- Closes a lamp window in the curved cover of a restaurant robot and lets blue light out.
- Datum: the axis of the cover's curve, and the middle of the window.
- Cover: painted steel, 268.8 mm inside radius. The part is bonded to its inner side.
- Window: 44 degrees wide and 16 mm high.
- Lamps: their faces lie at a radius of 264.6 mm and must not be touched when the cover is taken off.
- Load: a finger pressing inward with 30 N.
- Wiped daily with detergent.
- 600 a year, two in each robot.

Detergent decides how this part is bent. 2 mm acrylic sprung cold to this radius would carry about 3,000 MPa x 1 / 268 = 11 MPa for life, and acrylic under lasting stress crazes when it is wiped with cleaners. So the blank is cut from clear blue sheet and bent hot over a form, which leaves it at rest in its curve.

The outer radius is 268.8 mm, so it lies flat on the cover's inside. At 2 mm thick its inner face is at 266.8 mm, 2.2 mm clear of the lamps. Acrylic foam tape 0.5 mm thick sets it that much further in, which leaves 1.7 mm.

It is 26 mm high and 47 degrees long. That overlaps the window by 5 mm above and below and by 7 mm at each end, which is the room for the adhesive. The two long edges alone give about 2,200 mm² of bond, but a finger pulls mainly on the 20 mm or so of each that lies beside it. That is 2 x 20 x 5 = 200 mm², so 30 N loads it with about 0.15 MPa. Acrylic foam tape holds some 0.5 MPa for a moment.

CAD program (FreeCAD, mm):

```python
"""Light lens."""

import FreeCAD as App
import Part
from FreeCAD import Vector

SKIN = 1.2  # thickness of the cover's sheet
PLAN_R = 270
WALL_R = PLAN_R - SKIN
LAMP_ARC = 44
LAMP_H = 16
LENS_T = 2

radius = WALL_R
t = LENS_T
height = LAMP_H + 10
arc = LAMP_ARC + 3

base = Vector(0, 0, -height / 2)
axis = Vector(0, 0, 1)

sector = Part.makeCylinder(radius, height, base, axis, arc)
strip = sector.cut(Part.makeCylinder(radius - t, height, base, axis))
strip.rotate(Vector(0, 0, 0), axis, -90 - arc / 2)

result = strip
Part.show(result)
```
